A robot vacuum's right drive wheel hangs on a swinging arm, fitted from below. This piece closes the bay under the arm's pivot. Datum: the robot's centre on the floor; x rearward, y to the right, in mm.

- The pivot is a round sleeve along y, centred at x -51, z 27.7. It lies in forks of the chassis that are open below, at y 90 and 115. Its radius there is 13.8 and 14.1.
- It presses down with up to 35 N at y 115.
- The chassis' underside is at z 13. The bay to be closed opens there from x -66.5 to -35.5 and from y 75 to 134; behind it the room for wheel and arm stays open.
- The arm drops 27°. Then its underside, outboard of y 117, must rest 14.4 behind the pivot and 14.7 below it, with about 20 N.
- The 70 mm tyre, y 99 to 116, has its axle 53 behind the pivot and 7.3 above it before the drop.
- Bosses for 2.9 mm screws end at z 15, at (-69.6, 91.7), (-23, 91.7) and (-54, 137.2), the first two in recesses 8.9 wide.
- Stay 9 or more above the floor.
- 300,000 a year.

The cover has to close the bay, carry the sleeve and stop the arm. One ABS moulding can do all three.

Its plate is 2.5 mm thick and lies from z 10.5 to 13. Two ribs rise from it to z 22.5, hollowed to the sleeve's radius plus 0.1 mm, so with the forks they make closed bearings. The outer rib's 35 N lies midway between screws about 45 mm apart. That bends the 32 mm wide plate with roughly 400 N mm, or about 12 MPa, well within ABS.

Outboard of the wheel the plate ends at x -36.6. There the dropping arm lands on its edge at 27°, so no separate stop is needed.

Cups round the screws rise to the bosses at z 15 and sink the heads into the plate.

Beside the tyre the edge runs straight on at x -36.6, and both ribs end there too, so the tyre is 1.1 mm clear when the arm lands. An edge stepped from x -35.5 beside the tyre to -39.5 outboard of it would let the tyre touch first: at 27° the tyre would clear it by only 0.04 mm, while the arm would still be 0.2 mm above its own edge and would land at 28°, with the tyre 0.25 mm into the plate.

The part in CadQuery (millimetres):

```python
"""Right wheel cover."""

from math import radians, tan
import cadquery as cq

DRAFT = 0.6
CLEAR = 3.2
BELLY_Z = 13
PIVOT_X, PIVOT_Z, ARM_Y = -51, 27.7, 117.3
ARM_RADII = (14.2, 16.7, 18.6, 18.8)
BAY_X = (-66.5, -57, -35.5, 22.5, 39)
BAY_Y = (75, 97.3, 118.3, 134)
SADDLES_Y = (90, 115.35)
SADDLE_PART_Z = PIVOT_Z - 5
SADDLE_PLAY = 0.1
WHEEL_COVER_Z, WHEEL_COVER_EDGE_X, CUP_R, CUP_Z = 10.5, -36.6, 4.2, 15
WHEEL_COVER_SCREWS = [(-69.6, 91.7), (-23, 91.7), (-54, 137.2)]


def plate(points, z0, z1):
    """A plate from z0 to z1 with the corners (x, y, radius)."""
    body = cq.Workplane("XY", origin=(0, 0, z0)).polyline([(x, y) for x, y, _ in points]).close().extrude(z1 - z0)
    for x, y, r in points:
        if r:
            body = body.edges(cq.selectors.NearestToPointSelector((x, y, (z0 + z1) / 2))).fillet(r)
    return body


def sleeve_r(y):
    return ARM_RADII[0] - 0.1 - (ARM_Y - y) * tan(radians(DRAFT))


def saddle(y, z0, z1, x0, x1, thickness):
    """A rib that the wheel arm's motor sleeve turns in, hollowed round."""
    r = sleeve_r(y + 1) + SADDLE_PLAY
    seat = cq.Workplane("XZ", origin=(PIVOT_X, y, PIVOT_Z)).circle(r).extrude(3, both=True)
    rib = cq.Workplane("XY", origin=((x0 + x1) / 2, y, z0)).rect(x1 - x0, thickness).extrude(z1 - z0, taper=DRAFT)
    return rib.cut(seat)


def make_right_wheel_cover():
    """Closes the motor's bay; its saddles carry the sleeve, and its edge stops the dropping arm."""
    x0, x1, (_, y1, _, y3), edge = BAY_X[0] - 1.8, -19, BAY_Y, WHEEL_COVER_EDGE_X
    cover = plate(
        [(x0, 69.5, 2), (x1, 69.5, 2), (x1, y1, 1), (edge, y1, 0), (edge, y3, 1), (-50, y3 + 1, 0), (-58, y3 + 2, 0), (x0, y3 - 4, 3)],
        WHEEL_COVER_Z,
        BELLY_Z,
    )
    screws = cq.Workplane("XY").pushPoints(WHEEL_COVER_SCREWS)
    cups = cq.Workplane("XY", origin=(0, 0, WHEEL_COVER_Z)).pushPoints(WHEEL_COVER_SCREWS).circle(CUP_R).extrude(BELLY_Z - WHEEL_COVER_Z)
    posts = cq.Workplane("XY", origin=(0, 0, BELLY_Z)).pushPoints(WHEEL_COVER_SCREWS).circle(CUP_R - 0.1).extrude(CUP_Z - BELLY_Z, taper=DRAFT)
    cover = cover.union(cups).union(posts)
    for y in SADDLES_Y:
        cover = cover.union(saddle(y - 0.1, BELLY_Z, SADDLE_PART_Z - 0.2, BAY_X[0] + 0.5, edge, 2.6))
    return cover.cut(screws.circle(CLEAR / 2).extrude(20)).cut(screws.circle(5.8 / 2).extrude(CUP_Z - 1.4))


result = make_right_wheel_cover()
```
